Visitors' shoes and clothes must stay off the driven wheels of an indoor reception robot, and each wheel needs a smooth cover that looks like a fat scooter tyre. The datum is the axle's centre in the tyre's middle plane. The tyre is 190 mm in diameter and 46 mm wide, and it rises 3 mm and drops 6 mm. Two chassis arms, 14 mm wide, lie 106 mm ahead of and behind the axle, with their tops 17 mm above it and a 4.8 mm hole in each on the middle plane. The deck's opening is 235 mm long and starts 30 mm inboard. From 0.5 mm under the arms' tops downward, a separate inner box ends 9.2 mm outboard; its floor continues to 24.5 mm outboard and 112 mm fore and aft, 32 to 37 mm below the axle. The cover must reach within 65 mm of the floor. It meets knocks and dust indoors; 160 are needed yearly.

This cover has to close the top and outer side, yet leave the chassis and inner box free. I print it in PA12 and paint it black; a mould for this deep hood would be spread over only 160 pieces a year.

The hood is 59 mm wide with an outer radius of 116 mm, centred 15 mm above the axle. That puts its feet outside the tyre: each 10 mm boss clears the tread by about 7 mm at rest. The side walls are 2 mm thick and lean in by 1° towards the top; the inboard one comes closest to the tyre, 3.3 mm from its upper shoulder. Below the chassis' top only an outer skirt remains, down to 58 mm above the floor.

A 26 mm edge radius, a hub disc raised by 1.5 mm and a groove round the crown give the tyre look. The groove is 1 mm deep and would halve the wall, so a rib behind it keeps 3 mm.

Each boss has a 3.3 mm pilot, 15 mm deep, for a 4.2 mm tapping screw from below, and a 3 mm rib ties it to the shell. The hood is the same fore and aft, so one shape fits both sides.

The model, in CadQuery:

```python
"""Wheel guard. z = 0 is the guard's centre, 15 above the axle; x = 0 is the robot's middle, 153.5 inboard of the tyre's middle plane."""

import math
import cadquery as cq

WALL = 3
DRAFT = 1
GUARD_WALL = 2
SIDES = (1, -1)
GUARD_X0, GUARD_X1, GUARD_R, GUARD_Z, GUARD_HEM = 124, 183, 116, 110, 58
GUARD_EDGE, GUARD_DISC_R, GUARD_DISC_RISE, GUARD_GROOVE = 26, 82, 1.5, 4.4
GUARD_SKIRT_X = 163
WHEEL_X = (GUARD_X0 + GUARD_X1) / 2
CHASSIS_Z = 102
CHASSIS_T = 10
CHASSIS_TOP = CHASSIS_Z + CHASSIS_T
GUARD_BOSS_Y = 106
PILOT = {2.2: 1.75, 2.9: 2.3, 3.5: 2.8, 4.2: 3.3}  # for thread-forming screws


def block(x0, x1, y0, y1, z0, z1):
    return (
        cq.Workplane("XY")
        .box(abs(x1 - x0), abs(y1 - y0), abs(z1 - z0))
        .translate(((x0 + x1) / 2, (y0 + y1) / 2, (z0 + z1) / 2))
    )


def arch(radius, x=0):
    """Round above the guard's centre, and drawn down to the hem."""
    drop, lean = GUARD_Z - GUARD_HEM, math.radians(DRAFT)
    y, z = radius * math.cos(lean), radius * math.sin(lean)
    foot = y + (z + drop) * math.tan(lean)
    return (
        cq.Workplane("YZ", origin=(x, 0, 0))
        .moveTo(foot, -drop)
        .lineTo(y, z)
        .threePointArc((0, radius), (-y, z))
        .lineTo(-foot, -drop)
    )


def hood(radius, x0, x1, edge):
    reach = 2 * GUARD_R
    lean = reach * math.tan(math.radians(DRAFT))
    sides = (
        cq.Workplane("XZ")
        .polyline([(x0 - lean, -reach), (x1 + lean, -reach), (x1 - lean, reach), (x0 + lean, reach)])
        .close()
        .extrude(reach, both=True)
    )
    return (
        arch(radius)
        .close()
        .extrude(reach)
        .intersect(sides)
        .edges()
        .filter(lambda e: e.BoundingBox().zlen > 1)
        .fillet(edge)
    )


def guard_skin(wall=0):
    """About the guard's own centre: like a tyre with a raised hub disc."""
    tyre = hood(GUARD_R - wall, GUARD_X0 + wall, GUARD_X1 - wall, GUARD_EDGE - wall)
    disc = hood(GUARD_DISC_R - wall, WHEEL_X, GUARD_X1 + GUARD_DISC_RISE - wall, GUARD_DISC_RISE - 0.3)
    return tyre.union(disc)


GUARD_SEAT = CHASSIS_TOP - GUARD_Z

feet = cq.Workplane("XY", origin=(WHEEL_X, 0, GUARD_SEAT)).pushPoints([(0, s * GUARD_BOSS_Y) for s in SIDES])
tread = arch(GUARD_R + 1.2, WHEEL_X).wire().val()

groove_rib = block(
    WHEEL_X - GUARD_GROOVE / 2, WHEEL_X + GUARD_GROOVE / 2, -2 * GUARD_R, 2 * GUARD_R, -GUARD_Z, 2 * GUARD_R
).cut(guard_skin(WALL + 1))  # a rib under the groove
room = (
    guard_skin(GUARD_WALL)
    .cut(groove_rib)
    .cut(feet.circle(10 / 2).extrude(GUARD_R / 2, combine=False))
)
for s in SIDES:
    room = room.cut(
        block(WHEEL_X - 1.5, WHEEL_X + 1.5, s * GUARD_BOSS_Y, s * GUARD_R, GUARD_SEAT, GUARD_R / 2)
    )  # ribs

groove = (
    cq.Workplane(cq.Plane(origin=tread.startPoint(), normal=tread.tangentAt(0)))
    .circle(GUARD_GROOVE / 2)
    .sweep(tread, transition="transformed")
)
pilots = (
    cq.Workplane("XY", origin=(WHEEL_X, 0, GUARD_SEAT))
    .pushPoints([(0, s * GUARD_BOSS_Y) for s in SIDES])
    .circle(PILOT[4.2] / 2)
    .extrude(15)
)
guard = (
    guard_skin()
    .cut(block(0, GUARD_SKIRT_X, -2 * GUARD_R, 2 * GUARD_R, -GUARD_Z, GUARD_SEAT))  # clears chassis and wheel box
    .cut(groove)
    .cut(room)
    .cut(pilots)
)

result = guard
```
